- Job: carries torque from a joint's reducer to the limb's force-sensing block, in a leg exoskeleton. Datum: joint axis; X down the limb, Z outward.
- Reducer: turning ring 90 mm across, face at Z −19, twelve M3 screws on 84 mm, the first at 15 degrees. An O-ring of 72 mm bore seals on the arm.
- Input shaft: a 22 × 6 mm bearing at Z −18 to −12 must float here.
- Encoder magnet: 6 × 2.5 mm, on the axis, facing −Z.
- Force block: 33 mm wide; feet at Z −13, M5 screws at X 157.5 and 168, Y ±21.5, and 3 mm dowels at (162.75, ±24). Its free end, to X 222, must be stopped after 0.3 mm sideways. It hangs down to Z −26 as far as X 169, and to Z −31 beyond. A 25 mm tube slides through it, centred on Z −10, and comes up to X 140.
- End stops: 8.5 mm buffers at radius 51.5, 13 degrees beyond each end of the swing, Z −8 to −17.
- Room: housing above Z −8 as far as X 138, with a skirt down to Z −18 at radius 56 to 58; a lid below Z −31 within radius 58, and below Z −27.3 within radius 33.
- Also held by M3 screws: a finger guard on the flanks at X 61, Z −23; the block's cap, screwed from below at X 200, Y ±22; cable clamps, screwed from above at X 177 and 191, Y ±24.
- Load: 140 N·m about Z.
- Quantity: 600 a year.

The arm has to pass between housing and lid, so it is a shallow channel, milled from 7075-T6 plate. Its rails are 17 mm high and their tops lie at Z −13, 5 mm under the housing. The floor is 3 mm thick.

Between hub and rails the neck is 46 mm wide and 11 mm thick. Where two M3 holes enter its flanks about 3,100 mm³ remains, so 140 N·m gives 45 MPa.

A rim bored to 90.02 mm centres the arm on the reducer's ring. The M3 screws thread straight into the hub. A 69 mm pocket saves weight and stays inside the O-ring. The bearing's seat is 22.01 mm, so that it can float.

A lug 14 mm wide meets the buffers. Beyond the block's feet, two prongs stand 0.3 mm from its flanks and catch it at an overload. They also have holes for a cap and cable clamps. Rim, bearing seat, dowel holes and prongs are cut in one set-up, to keep them true.

CAD program (CadQuery, mm):

```python
"""Output arm. A channel that carries the force sensor on its rails. The two prongs beyond them stop the sensor at an overload, and hold its cap and cables."""

import math
import cadquery as cq

LEAD = 0.5  # lead-in chamfer of seats, pilots and shaft ends
FIT = 0.02
TIGHT = 0.02
PITCH = {2: 0.4, 3: 0.5, 4: 0.7, 5: 0.8, 6: 1, 10: 1.5}
CORE = {2: 1.6, 3: 2.5, 4: 3.3, 5: 4.2, 6: 5, 10: 8.5}
CLEAR = {2: 2.4, 3: 3.4, 4: 4.5, 5: 5.5, 6: 6.6}
M3_SEAT = 6
DISC_R = 58
TIP_X = 138
SKIRT_Z = -18
BOSS_D = 30
LIP_D = 17
RING_D = 90
RING_PCD = 84
OUTPUT_Z = -19
RING_SCREWS = 12
BEARING_D = 22
BEARING_W = 6
FLOATING_SEAT = BEARING_D + 0.01
INNER_BEARING_Z = -18
END_PLAY = 0.3
ARM_Z, HUB_Z, NECK_W, NECK_X, ARM_W, ARM_END = -30, -27, 46, 70, 54, 226
HUB_D, HUB_RIM_Z, HUB_X = 93, -16.5, 34  # its rim is centred on the reducer's outer ring
RAIL_X, RAIL_Z, CHANNEL_X, CHANNEL_HALF, FLOOR_Z, FORK_GAP = (62, 173), -13, (68, 163), 15, -27, 0.3
LUG_X, LUG_W, LUG_Z = (46, 55), 14, -9.5
HUB_POCKET_D, HUB_POCKET_Z = 69, -22.5  # for lightness, inside the reducer's O-ring
RECESS_D, RECESS_Z, MAGNET_D, MAGNET_H, MAGNET_Z = 48, -25, 6, 2.5, -26.5
LID_EDGE_Z = -35
LID_ROUND = 7
GUARD_GAP = 0.3
GUARD_SCREW_X = 61
GUARD_THREAD = (3, 7)
SENSOR_X = 186
SENSOR_W = 33
FOOT_SCREWS = ((-28.5, 21.5), (-18, 21.5))
FOOT_THREAD = (5, 11.5)
FOOT_DOWEL_D, FOOT_DOWEL_Y, FOOT_DOWEL_DEPTH = 3, 24, 6  # two dowels hold the sensor's free end within 0.1 of the middle between the prongs
CAP_POST = (14, 22)
SENSOR_PLUG_X = -2
CAP_SEAT_Z = -26.5
SADDLE_Y = 24
SADDLE_HOLES = 14
SADDLE_THREAD = (3, 7)


def both(spots):
    """Spots and their twins across the X axis."""
    return [(x, way * y) for x, y in spots for way in (1, -1)]


def across(spots):
    """Spots and their twins across the Y axis."""
    return [(way * x, y) for x, y in spots for way in (1, -1)]


MAGNET_SEAT = MAGNET_D + 0.1, MAGNET_Z + MAGNET_H - RECESS_Z
SENSOR_FEET = both(FOOT_SCREWS)
ARM_THREADS = [(SENSOR_X + x, y) for x, y in SENSOR_FEET]
FOOT_DOWELS = both([(sum(x for x, _ in FOOT_SCREWS) / 2, FOOT_DOWEL_Y)])
ARM_DOWELS = [(SENSOR_X + x, y) for x, y in FOOT_DOWELS]
SADDLE_SPOTS = across([(SADDLE_HOLES / 2, 0)])
ARM_SADDLE_SPOTS = both([(SENSOR_X + SENSOR_PLUG_X + x, SADDLE_Y) for x, _ in SADDLE_SPOTS])
CAP_SPOTS = both([CAP_POST])
ARM_CAP_SPOTS = [(SENSOR_X + x, y) for x, y in CAP_SPOTS]
GUARD_Z = LID_EDGE_Z + LID_ROUND + GUARD_GAP, SKIRT_Z - GUARD_GAP


def level(z):
    return cq.Workplane("XY", origin=(0, 0, z))


def below(z):
    """A workplane that looks along -Z."""
    return cq.Workplane(cq.Plane((0, 0, z), (1, 0, 0), (0, 0, -1)))


def holes(mouths, *steps, lead=0, point=False):
    """Stepped holes: (diameter, depth) from the mouth down, with a lead-in, and a drill's point if blind."""
    outline, top = [(0, 0)], 0
    for d, depth in steps:
        outline += [(d / 2 + lead, 0), (d / 2, -lead)] if lead and not top else [(d / 2, -top)]
        outline.append((d / 2, -depth))
        top = depth
    outline.append((0, -top - point * steps[-1][0] / 2 / math.tan(math.radians(59))))
    tool = cq.Workplane("XZ").polyline(outline).close().revolve(360, (0, 0, 0), (0, 1, 0)).val()
    return mouths.eachpoint(lambda spot: tool.moved(spot), True)


def core_depth(size, depth):
    return round(depth + 2 * PITCH[size], 1)


def blind_threads(mouths, size, depth):
    return holes(mouths, (size, depth), (CORE[size], core_depth(size, depth)), point=True)


def disc(diameter, z0, z1):
    return level(z0).circle(diameter / 2).extrude(z1 - z0)


def block(x, y, z):
    """A box between two values on each axis."""
    return cq.Workplane("XY", origin=(x[0], y[0], z[0])).box(x[1] - x[0], y[1] - y[0], z[1] - z[0], centered=False)


def wide(size):
    return -size / 2, size / 2


def near(body, spots):
    """The upright edges of a body that are nearest to (x, y) spots."""
    edges = body.edges("|Z").vals()
    return body.newObject(
        [min(edges, key=lambda e: math.hypot(e.Center().x - x, e.Center().y - y)) for x, y in spots]
    )


def rounded_polygon(points):
    """A sketch from (x, y, corner radius) points."""
    corners = [(x, y) for x, y, _ in points]
    sketch = cq.Sketch().polygon([*corners, corners[0]])
    for x, y, radius in points:
        if radius:
            sketch = sketch.reset().vertices(cq.selectors.NearestToPointSelector((x, y, 0))).fillet(radius)
    return sketch.reset()


fork, neck, half = SENSOR_W / 2 + FORK_GAP, NECK_W / 2, ARM_W / 2

side = [(0, neck, 0), (NECK_X, neck, 100), (TIP_X, half, 100), (ARM_END, half, 7)]
arm = disc(HUB_D, ARM_Z, RAIL_Z).union(
    level(ARM_Z)
    .placeSketch(rounded_polygon([*((x, -y, r) for x, y, r in side), *side[::-1]]))
    .extrude(RAIL_Z - ARM_Z)
)
arm = near(arm, both([(HUB_X, neck)])).fillet(12)
arm = arm.cut(
    block((CHANNEL_X[1], 2 * ARM_END - CHANNEL_X[1]), wide(2 * fork), (ARM_Z, RAIL_Z)).edges("|Z").fillet(5.5)
)
for x in ((-DISC_R, RAIL_X[0]), (RAIL_X[1], ARM_END)):
    arm = arm.cut(block(x, wide(2 * DISC_R), (OUTPUT_Z, RAIL_Z)))

channel = [(CHANNEL_X[0], CHANNEL_HALF, 9), (TIP_X, fork, 100), (ARM_END, fork, 0)]
arm = (
    arm.cut(
        level(FLOOR_Z)
        .placeSketch(rounded_polygon([*((x, -y, r) for x, y, r in channel), *channel[::-1]]))
        .extrude(RAIL_Z - FLOOR_Z)
    )
    .cut(block((-DISC_R, HUB_X), wide(2 * DISC_R), (ARM_Z, HUB_Z)))
    .cut(disc(RECESS_D, HUB_Z, RECESS_Z))
)

# the rim, which runs out into the stop lug
rim = disc(HUB_D, OUTPUT_Z, HUB_RIM_Z).union(
    level(OUTPUT_Z)
    .polyline([(RING_D / 2, -10), (LUG_X[0] + 1.2, -LUG_W / 2), (LUG_X[0] + 1.2, LUG_W / 2), (RING_D / 2, 10)])
    .close()
    .extrude(HUB_RIM_Z - OUTPUT_Z)
)
lug = block(LUG_X, wide(LUG_W), (OUTPUT_Z, LUG_Z)).edges("|Z").fillet(1)
arm = arm.union(rim).union(lug)
arm = arm.cut(holes(level(HUB_RIM_Z), (RING_D + FIT, HUB_RIM_Z - OUTPUT_Z), lead=LEAD))

seat = INNER_BEARING_Z + BEARING_W
arm = (
    arm.cut(disc(HUB_POCKET_D, HUB_POCKET_Z, OUTPUT_Z))
    .union(disc(BOSS_D, HUB_POCKET_Z, seat))
    .cut(holes(level(seat), (FLOATING_SEAT, BEARING_W + END_PLAY), (LIP_D, BEARING_W + END_PLAY + 1), lead=LEAD))
)

arm = arm.copyWorkplane(level(OUTPUT_Z)).polarArray(RING_PCD / 2, 15, 360, RING_SCREWS).hole(3)
arm = (
    arm.cut(blind_threads(level(RAIL_Z).pushPoints(ARM_THREADS), *FOOT_THREAD))
    .cut(holes(level(RAIL_Z).pushPoints(ARM_DOWELS), (FOOT_DOWEL_D - TIGHT, FOOT_DOWEL_DEPTH), lead=0.3, point=True))
    .cut(blind_threads(level(OUTPUT_Z).pushPoints(ARM_SADDLE_SPOTS), *SADDLE_THREAD))
)
for y in wide(NECK_W):
    guard_mouth = cq.Workplane(cq.Plane((GUARD_SCREW_X, y, sum(GUARD_Z) / 2), (1, 0, 0), (0, y, 0)))
    arm = arm.cut(blind_threads(guard_mouth, *GUARD_THREAD))
arm = arm.copyWorkplane(below(ARM_Z)).pushPoints(ARM_CAP_SPOTS).cboreHole(CLEAR[3], M3_SEAT, CAP_SEAT_Z - ARM_Z)
arm = arm.cut(holes(below(RECESS_Z), MAGNET_SEAT))

result = arm
```
